A return spring has to pull a valve's seal plate toward the plate behind it, and this post gives the spring its hold. Heights are from the seal plate's inner face, on the spring's axis.

The compression spring is 13 mm outside and 10 mm inside. It stands on the floor of a cup that belongs to the other plate. The floor is 6.5 mm up when the valve is locked, and the spring must then be 11 mm long and push with 58 N. Opening moves the cup 3.8 mm nearer. The cup's bore is 13.8 mm and its floor has an 8.5 mm hole; the post must run clear in both.

Nothing may stand higher than 20 mm. The seal plate is 6.3 mm thick and holds the vacuum, so it can't be pierced. No trapped gas; bake at 150 °C; 900 posts a year.

The spring's far end must lie 6.5 + 11 = 17.5 mm up, so that is where the post's head begins. The head is 13 mm wide, as wide as the spring, and runs 0.4 mm clear in the cup. At 1.5 mm thick it brings the top to 19 mm. The 8 mm stem passes the cup's floor with 0.25 mm to spare all round.

A weld would warp the seal plate, so an M3 screw down the middle holds the post in a blind thread. The head's 6 mm counterbore sinks the screw and leaves 12.5 mm to clamp. With a 0.45 mm lock washer, an M3 × 16 screw then enters the plate by 3 mm and stays well short of its sealing side. The screw is drilled through to vent the blind hole.

The post is turned from 304, which suits vacuum and the bake.

The model, in OpenSCAD:

```openscad
// Spring post.

$fn = 96;

POST_D = 8;
POST_L = 17.5;
POST_GRIP = 12.5;
POST_HOLE = 3.2;
POST_HEAD = [13, 1.5];
POST_BORE = 6;

eps = 0.01;

top = POST_L + POST_HEAD[1];

// Feature: a round boss or bore between two levels.
module disc(d, z0, z1) {
    translate([0, 0, z0])
        cylinder(d = d, h = z1 - z0);
}

difference() {
    union() {
        disc(POST_D, 0, POST_L + eps);
        disc(POST_HEAD[0], POST_L, top);
    }
    disc(POST_HOLE, -eps, top + eps);
    disc(POST_BORE, POST_GRIP, top + eps);
}
```
